This piece joins a ball nut to a hollow rod and guides both in a barrel of 63 mm bore, at up to 500 mm/s. Heights are from the front face of the nut's flange.

- Nut: body 36 mm across, reaching to 47 mm. Flange 58 mm across, with two flats 44 mm apart, facing 90 and 270 degrees. Six M6 screws on a 47 mm circle, at 0, 45, 135, 180, 225 and 315 degrees. Its lube hole is at 34 mm, facing 0 or 180 degrees.
- Rod: 32 mm, with a thread M28 × 1.5 and a shoulder 24 mm from its end. It must not work loose.
- Grease comes from a nipple in the barrel's wall, which stands at 34 mm when the leg is at mid stroke.
- It carries a guide strip 15 × 1.5 mm, a 62 × 54 × 5 mm magnet ring for the limit switches, and seals of 63 × 55.5 × 3.2 mm.
- A ring-shaped bumper, 42 mm inside and 54 mm outside, stops it at 62 mm.
- Air must pass from one side to the other.
- Loads: 3.9 kN through the rod, 12 kN on the bumper.
- Quantity: 300 a year.

The piston moves with the load, so I turn it from 6061-T6. Skirt, grooves and nut seat come from one chucking, so the nut runs true to the barrel.

The skirt is 62.4 mm across, which leaves 0.3 mm to the bore; only the guide strip and the seals touch. It ends in a shoulder at 62 mm, where the bumper meets it. A 40 mm neck goes on inside the bumper to 73 mm and gives the rod's thread its length. The rod's shoulder seats on about 139 mm². The thread is tightened to 60 N m, with medium thread lock, which at a friction of 0.14 presses the shoulder on with about 13 kN. With the 3.9 kN that makes 17 kN, or 122 N/mm², about half of the 240 N/mm² at which 6061-T6 yields. A radial M5 set screw locks the thread.

The M6 holes end 15 mm deep, before the magnet's groove starts at 19 mm. The grease groove lies at 31 to 37 mm with a seal on each side, so grease can only go inward. Two ports, at 0 and 180 degrees, meet the nut's lube hole whichever way round it is bolted on. Two 4.5 mm vents use the places on the screw circle that the nut leaves free.

The model, in build123d:

```python
"""Piston."""

import math
from build123d import *

WORK_STROKE = 150
RESERVE = 15
LEAD_IN = 0.5
BARREL_Z = 116
BARREL_L = 310
CAP_SPIGOT = 22
CAP_Z = BARREL_Z + BARREL_L
FRONT_BUMPER, REAR_BUMPER = (54, 42, 19), (35, 24, 17)  # outside, bore, length; each has 7 mm or more to give before metal meets
BUMPER_SUNK = 4
REAR_SPIGOT = 8
NUT_D = 36
NUT_FLANGE_T = 10
NUT_PCD = 47
NUT_Z = BARREL_Z + REAR_SPIGOT - BUMPER_SUNK + REAR_BUMPER[2] + RESERVE
PISTON_Z = NUT_Z + NUT_FLANGE_T
PISTON_D, PISTON_NECK_D, PISTON_NECK_L, PISTON_EDGE, NUT_ROOM, NUT_THREAD = 62.4, 40, 11, 1, 49, (12, 15)
PISTON_SKIRT = CAP_Z - CAP_SPIGOT + BUMPER_SUNK - FRONT_BUMPER[2] - WORK_STROKE - RESERVE - PISTON_Z  # its shoulder meets the front bumper, and the neck goes inside
PISTON_TOP = PISTON_Z + PISTON_SKIRT + PISTON_NECK_L
STRIP_GROOVE, MAGNET_GROOVE, GREASE_GROOVE = (2, 15, 60), (19, 5, 54), (31, 6, 57)  # from, width, diameter
SEAL_GROOVES = [(z, 3.2, 55.5) for z in (26, 39)]  # a seal on each side of the grease groove leaves the grease one way, into the nut
GREASE_Z = GREASE_GROOVE[0] + GREASE_GROOVE[1] / 2
PISTON_SET_Z, GREASE_PORT_D, PISTON_VENT_D = 67, 3, 4.5
PISTON_THREAD = 28
TAP_DRILL = {4: 3.3, 5: 4.2, 6: 5, 8: 6.8, 12: 10.2}
DOWN = (Align.CENTER, Align.CENTER, Align.MAX)
FLIP = Rot(180, 0, 0)


def ring(diameter, start=45, count=4):
    """Holes evenly spaced on a circle."""
    turns = [math.radians(start + 360 * k / count) for k in range(count)]
    return [(diameter / 2 * math.cos(turn), diameter / 2 * math.sin(turn)) for turn in turns]


NUT_SCREWS = ring(NUT_PCD) + ring(NUT_PCD, 0)[::2]
PISTON_VENTS = ring(NUT_PCD, 0)[1::2]  # air passes the piston through these, beside the nut's flats


def half_section(*points):
    """Half a turned piece, as (radius, height)."""
    with BuildSketch(Plane.XZ) as section:
        Polygon(*points, align=None)
    return section.sketch


def bore(diameter, depth, lead_in=0):
    """A hole down from each current location."""
    Cylinder(diameter / 2, depth, align=DOWN, mode=Mode.SUBTRACT)
    if lead_in:
        Cone(diameter / 2, diameter / 2 + lead_in, lead_in, align=DOWN, mode=Mode.SUBTRACT)


def tapped(size, depth, drilled):
    """A blind thread with its tapping hole."""
    bore(size, depth)
    bore(TAP_DRILL[size], drilled)


PISTON_L = PISTON_TOP - PISTON_Z
PISTON_SET = Pos(PISTON_NECK_D / 2, 0, PISTON_SET_Z) * Rot(0, 90, 0)
GREASE_PORTS = [Rot(0, 0, turn) * Pos(GREASE_GROOVE[2] / 2, 0, GREASE_Z) * Rot(0, 90, 0) for turn in (0, 180)]  # one meets the nut's lube hole, whichever way round it is bolted on

r, neck = PISTON_D / 2, PISTON_NECK_D / 2
with BuildPart() as piston:
    revolve(half_section((0, 0), (r - LEAD_IN, 0), (r, LEAD_IN), (r, PISTON_SKIRT - PISTON_EDGE), (r - PISTON_EDGE, PISTON_SKIRT), (neck, PISTON_SKIRT), (neck, PISTON_L - LEAD_IN), (neck - LEAD_IN, PISTON_L), (0, PISTON_L)), Axis.Z)
    for z, width, diameter in (STRIP_GROOVE, MAGNET_GROOVE, GREASE_GROOVE, *SEAL_GROOVES):
        revolve(half_section((diameter / 2, z), (r + 1, z), (r + 1, z + width), (diameter / 2, z + width)), Axis.Z, mode=Mode.SUBTRACT)
    Hole(PISTON_THREAD / 2)
    with Locations(FLIP):
        bore(NUT_D, NUT_ROOM, LEAD_IN)
        with Locations(*NUT_SCREWS):
            tapped(6, *NUT_THREAD)
        with Locations(*PISTON_VENTS):
            bore(PISTON_VENT_D, PISTON_SKIRT)
    with Locations(PISTON_SET):
        bore(5, neck)
    with Locations(*GREASE_PORTS):
        bore(GREASE_PORT_D, neck)

result = piston.part
```
